- Locks a container's top corner to a lifting frame by a quarter turn. Four share 40 t; if the box is twisted, two carry it all: 196 kN each.
- Datum: top of the container's corner casting, z up.
- Casting (ISO 1161): slot 124.5 × 63.5 mm with fully round ends, in a wall 28.5 mm thick.
- A sleeve with a 50.2 mm bore guides the pin up to z = 75. A thrust bearing of the same bore sits on top.
- A prevailing-torque lock nut M48 × 3, 38 mm high, rests on the bearing at z = 95.
- A crank, 15 mm thick, sits at z = 140 on a Ø38 seat with flats 28 mm apart, held by an M12 bolt. It turns the pin with up to 400 N·m.
- Salt air, knocks; 160 a year.

A failure drops the box, so every section is judged at 196 kN. I turn the pin from 42CrMo4 bar, quenched and tempered, then mill the flats; at this number forging dies aren't needed.

The head is 100 mm long and 58 mm across flats. It enters the slot with 2.75 mm beside each flat, but only 1 mm at its corners, where the slot's ends are round. Turned, it rests on both edges. A cone below it finds the slot. The 50 mm shank meets the head in a 6 mm radius, because this corner sees every lift.

The thread starts behind a relief of 43.6 mm with 2 mm radii. This is the weakest section: 196,000 / 1,493 mm² = 131 MPa.

The crank's flats are milled parallel to the head's, so the crank always shows which way the head lies. A tapped M12 hole, 28 mm deep, takes its bolt. Zinc plating protects the pin.

The model, in OpenSCAD:

```openscad
// Twistlock.

$fn = 192;
eps = 0.01;

CASTING_WALL = 28.5;
HEAD_L = 100;
HEAD_FLATS = 58;
SHANK_D = 50;
LOCK_THREAD = 48;
LOCK_NUT_Z = 95;
CRANK_Z = 140;
CRANK_T = 15;
CRANK_D = 38;
CRANK_FLATS = 28;
// the radius under the head, and the thread's rounded relief
HEAD_BLEND = 6;
RELIEF_D = 43.6;
RELIEF_R = 2;
RELIEF_Z = [LOCK_NUT_Z - 12, LOCK_NUT_Z - 2];

TOP_Z = CRANK_Z + CRANK_T - 0.5;
HOLE_D = 12;
HOLE_DEPTH = 28;

// Points of an arc about c, from angle a to angle b.
function arc(c, r, a, b, n = $fn / 4) =
    [for (i = [0:n]) let (t = a + (b - a) * i / n) c + r * [cos(t), sin(t)]];

// Half section: [radius, z].
TWISTLOCK = concat(
    [[0, -82], [15, -82], [HEAD_L / 2, -46], [HEAD_L / 2, -CASTING_WALL]],
    arc([SHANK_D / 2 + HEAD_BLEND, HEAD_BLEND - CASTING_WALL], HEAD_BLEND, 270, 180),
    [[SHANK_D / 2, RELIEF_Z[0]]],
    arc([RELIEF_D / 2 + RELIEF_R, RELIEF_Z[0] + RELIEF_R], RELIEF_R, 270, 180),
    arc([RELIEF_D / 2 + RELIEF_R, RELIEF_Z[1] - RELIEF_R], RELIEF_R, 180, 90),
    [[LOCK_THREAD / 2, RELIEF_Z[1]],
     [LOCK_THREAD / 2, CRANK_Z - 2],
     [LOCK_THREAD / 2 - 2, CRANK_Z],
     [CRANK_D / 2, CRANK_Z],
     [CRANK_D / 2, TOP_Z],
     [0, TOP_Z]]
);

// Cutters that leave two flats, upwards from z.
module flats(width, z, height) {
    for (side = [-1, 1])
        translate([-(HEAD_L + 10) / 2, side * (width / 2 + 20) - 20, z])
            cube([HEAD_L + 10, 40, height]);
}

module twistlock() {
    difference() {
        rotate_extrude() polygon(TWISTLOCK);
        flats(HEAD_FLATS, HEAD_BLEND - CASTING_WALL - HEAD_L, HEAD_L);
        flats(CRANK_FLATS, CRANK_Z, CRANK_T);
        translate([0, 0, TOP_Z - HOLE_DEPTH])
            cylinder(d = HOLE_D, h = HOLE_DEPTH + eps);
    }
}

twistlock();
```
